RF power at a few kilovolts enters a plasma asher's vacuum chamber on a 6 mm rod, through a 16 mm hole in a grounded steel wall that is 4.7 mm thick there. This part insulates the rod on the chamber's side and keeps it central in the hole, whose outer end is closed by a ceramic piece. A live steel washer, 18 mm across, presses on it along the rod with 1.2 kN, the chamber's floor lies 30.5 mm below the rod's axis, the surroundings are oxygen at low pressure and up to 120 °C, and the yearly need is 150.

Hot oxygen plasma attacks plastics, so the part is ceramic. For 150 a year I turn it from machinable glass ceramic, which needs no mould and no firing.

It is a disc with a spigot. The spigot is 15.6 mm in diameter and centres itself in the 16 mm hole, and the 6.2 mm bore guides the rod. At 4 mm long it ends 0.7 mm short of the outer ceramic, so the disc always seats on the wall.

The disc is 40 mm across and 10 mm thick. From the live washer's edge, the path over its surface to the steel is about 20 mm, and the rim still clears the floor by 10.5 mm.

The washer is hardly wider than the hole, so the clamping force shears the disc round the hole's edge: 1200 / (π x 16 x 10) = 2.4 MPa, which is little for this ceramic. The front rim has a 1 mm chamfer.

The model, in FreeCAD:

```python
"""Inner insulator."""

import FreeCAD as App
import Part
from FreeCAD import Vector

EDGE = 0.5  # chamfer on turned pieces
WALL = 5
INSULATOR_D, INSULATOR_T = 40, 10
FEED_HOLE = 16
INSULATOR_BORE, INSULATOR_SPIGOT = 6.2, (FEED_HOLE - 0.4, WALL - 1)


def turn(*profile):
    """Revolves a profile of (diameter, z) about Z."""
    points = [Vector(d / 2, 0, z) for d, z in profile]
    face = Part.Face(Part.makePolygon(points + points[:1]))
    return face.revolve(Vector(0, 0, 0), Vector(0, 0, 1), 360)


def make_bush(length, bore, spigot, deep):
    return turn((bore, -deep), (spigot - 2 * EDGE, -deep), (spigot, EDGE - deep), (spigot, 0), (INSULATOR_D, 0),
                (INSULATOR_D, length - 2 * EDGE), (INSULATOR_D - 4 * EDGE, length), (bore, length))


result = make_bush(INSULATOR_T, INSULATOR_BORE, *INSULATOR_SPIGOT)
Part.show(result)
```
